Two light levers in a breaker's mechanism, a spring-state flag and a button lock-out, each swing on a fixed stud that stands out from a 6 mm steel plate with an 8 mm hole. Both levers are 3 mm thick, and their near face must lie 25 mm from the plate. One has an 8 mm hole; the other has a slot 8.2 mm wide, along which it also slides. Small springs pull sideways with up to 20 N. The levers must move freely without tilting, and come off for service, while the stud stays in its plate. Two studs a breaker, 1200 a year.

The stud sets the lever's distance as well as carrying it, so one turned piece replaces a pin and a spacer. A 14 mm body, 24.9 mm long, stands on the plate and gives the lever a broad shoulder against tilting. Behind it an 8.03 mm spigot is pressed into the plate's hole and ends flush with the far side.

In front, the journal is 7.94 mm across and runs in both the hole and the slot. It is 3.3 mm long for a 3 mm lever, then comes a 6 mm groove for an E-clip, which lets the lever off with the stud in place. The load is slight: 20 N at 27 mm bends the spigot's root by about 10 MPa. Free-cutting bar is therefore enough. The stud is zinc-plated, with the fits masked.

The part in build123d (millimetres):

```python
"""Flag pivot. It lies along Z, with the lever's end toward -Z; the plate fills z = -67 to -61, and the lever's near face lies at z = -92."""

from build123d import *

REAR = (0, 1, 0)
RUN = 0.06
GRIP = 0.03
PLATE_T = 6
PLATE_X = (-61, 59)
OUTER_X = (PLATE_X[0] - PLATE_T, PLATE_X[1] + PLATE_T)
FLAG_LEVER_X = -95


def outline(*corners):
    """A sketch through corners (u, v) or (u, v, radius)."""
    points = [c[:2] for c in corners]
    if sum(a[0] * b[1] - b[0] * a[1] for a, b in zip(points, points[1:] + points[:1])) < 0:
        points.reverse()
    with BuildSketch() as sketch:
        Polygon(*points, align=None)
        for u, v, radius in (c for c in corners if len(c) == 3):
            fillet(sketch.vertices().sort_by_distance((u, v, 0))[0], radius)
    return sketch.sketch


def turned(*profile, axis="Z", height=0, mode=Mode.ADD):
    """Revolves a profile of (radius, along) about Z, or about a line along Y at that height."""
    if axis == "Z":
        revolve(Plane.XZ * outline(*profile), Axis.Z, mode=mode)
    else:
        revolve(Plane.XY.offset(height) * outline(*profile), Axis((0, 0, height), REAR), mode=mode)


def stepped(start, *steps, edge=0.5):
    """A shaft along Z from start, in steps of (diameter, end); its ends are chamfered, and a slight step slopes to lead a seat in."""
    profile, z = [], start
    for diameter, end in steps:
        rise = diameter / 2 - profile[-1][0] if profile else 0
        if -0.4 < rise < 0:
            profile[-1] = (profile[-1][0], z - 1)
        profile += [(diameter / 2, z + (0 < rise < 0.4)), (diameter / 2, end)]
        z = end
    first, last = profile[0][0], profile[-1][0]
    turned((0, start), (first - edge, start), (first, start + edge), *profile[1:-1], (last, z - edge), (last - edge, z), (0, z))


clip = FLAG_LEVER_X - 0.2
with BuildPart() as stud:
    stepped(clip - 3, (8 - RUN, clip - 0.8), (6, clip), (8 - RUN, FLAG_LEVER_X + 3.1), (14, OUTER_X[0]), (8 + GRIP, PLATE_X[0]))

result = stud.part
```
